A long rod carries the to-and-fro motion of an eccentric to a rocking arm on a model steam engine. Distances are from the eccentric's centre.

- Eccentric strap: 6 mm thick, with a flat tail 9 mm wide that ends at 36 mm. The rod lies against the tail's side, on two M2.5 threads at 22 and 31 mm.
- The eccentric has a lip 27 mm across in the rod's own plane.
- Arm: a pin 3.96 mm across with a shoulder 3.5 mm long, at 218.3 mm. The arm swings about 12° either way. This distance sets the valve's mid-position.
- Between 186 and 196 mm a pipe union comes within 5 mm of the rod's centre line.
- Load: 20 N push and pull, up to 200 rpm.
- Indoors, lightly oiled.
- One per engine, 100 engines a year.

The rod runs from the tail's side to the arm's pin without a bend, so a flat strip will do. I laser cut it from 3 mm mild steel, which turns freely under the 3.5 mm shoulder, and make the holes in a jig, because the 218.3 mm length sets the valve.

The palm is as wide as the strap's tail, 9 mm, with two 2.9 mm holes. It begins at 17.5 mm, 4 mm clear of the eccentric's lip. Beyond the tail the rod narrows to 5 mm, then widens to 7 mm at the arm. Near the union it is under 3.4 mm from its centre line, so 1.6 mm remains.

As a strut, even taken as 5 × 3 mm over the full length, it buckles at about 490 N against 20 N. The strap pulls 4.5 mm out of the rod's plane, which adds at most 20 × 4.5 / 7.5 = 12 MPa of bending.

The eye is 9 mm across, reamed to 4 mm, with a 2.5 mm wall.

The part in FreeCAD (millimetres):

```python
"""Eccentric rod."""

from math import cos, dist, radians, sin

import FreeCAD as App
import Part
from FreeCAD import Vector

CLEAR = {2: 2.4, 2.5: 2.9, 3: 3.4, 4: 4.5, 5: 5.5}
GASKET = 0.43
STRIP = 3
PLINTH_T = 24
PAD_H = 76
MAIN_H = 18
CORNER = 2.5
ARM = 88
CYLINDER_X = 86
PORT_X = 22.5
CHEST_T = 12
SMALL_PIN_D = 4
LEVER_L = 15
ROCK_H = 16
TAIL_L = 36
TAIL_W = 9
ECCENTRIC_EYE, ECCENTRIC_W, ECCENTRIC_WIDE, LAP_BOLTS = 9, 5, 7, (22, 31)  # a plain eye at the rocker arm


def polar(length, angle, start=(0, 0)):
    return start[0] + length * cos(radians(angle)), start[1] + length * sin(radians(angle))


PAD_Z = PLINTH_T + PAD_H
CHEST_X = CYLINDER_X + PORT_X + GASKET
VALVE_X = CHEST_X + CHEST_T / 2
SHAFT = (-ARM, PAD_Z + MAIN_H)
ROCK = (VALVE_X + LEVER_L, PAD_Z + ROCK_H)
ECCENTRIC_L = round(dist(SHAFT, polar(LEVER_L, 90, ROCK)), 1)  # the arm stands upright with the valve central

palm, neck = TAIL_W / 2, TAIL_L + TAIL_W
upper = [
    (LAP_BOLTS[0] - palm, palm),
    (TAIL_L, palm),
    (neck, ECCENTRIC_W / 2),
    (ECCENTRIC_L, ECCENTRIC_WIDE / 2),
]
lower = [(x, -y) for x, y in reversed(upper)]

eye = Part.makeCylinder(ECCENTRIC_EYE / 2, STRIP, Vector(ECCENTRIC_L, 0, 0))
outline = Part.makePolygon([Vector(x, y, 0) for x, y in upper + lower + upper[:1]])
rod = Part.Face(outline).extrude(Vector(0, 0, STRIP)).fuse(eye).removeSplitter()
rod = rod.Solids[0]

# The re-entrant corners where the rod runs into the eye
eye_corners = [
    e
    for e in rod.Edges
    if e.BoundBox.ZLength > STRIP / 2
    and ECCENTRIC_L - ECCENTRIC_EYE / 2 < e.CenterOfMass.x < ECCENTRIC_L - 1
]
rod = rod.makeFillet(2 * CORNER, eye_corners)

holes = [Part.makeCylinder(CLEAR[2.5] / 2, STRIP + 2, Vector(x, 0, -1)) for x in LAP_BOLTS]
holes.append(Part.makeCylinder(SMALL_PIN_D / 2, STRIP + 2, Vector(ECCENTRIC_L, 0, -1)))
rod = rod.cut(holes)

result = rod
Part.show(result)
```
